- The crossbar that a crew member holds to pull and steer a 250 kg camera crane through a studio.
- It sits square across the end of a round stainless steel shaft, 20 mm in diameter.
- A closed rubber grip goes on each end. The grips fit 25 mm round stock and are 110 mm deep.
- Pull: up to 400 N, shared by two hands.
- When parked, the grips lean against two ribs on the crane's column.
- Bare hands touch it every day, and it must not rust or shed its surface.
- One per crane, 40 a year.

The two grips need 220 mm and the shaft 20 mm. A length of 250 mm leaves 5 mm on each side of the shaft for the weld.

The grips ask for 25 mm stock. Tube with a 2 mm wall is enough: 200 N at the middle of a grip acts 60 mm from the edge of the shaft's hole. That is 12 N m, or about 16 MPa in the full tube.

Stainless 304 welds to the shaft and needs only polishing, so there is no paint for hands to wear off.

The piece is sawn to length and drilled 20 mm through one wall only. The shaft enters the tube and is welded round the hole, while the far wall stays whole and smooth.

The part in CadQuery (millimetres):

```python
"""Tow handle tee."""

import cadquery as cq

HANDLE_D = 20
TEE_D = 25
TEE_L = 250

tee = (
    cq.Workplane("XZ")
    .circle(TEE_D / 2)
    .circle((TEE_D - 4) / 2)
    .extrude(TEE_L / 2, both=True)
    .cut(cq.Workplane("YZ").circle(HANDLE_D / 2).extrude(-TEE_D))
)

result = tee
```
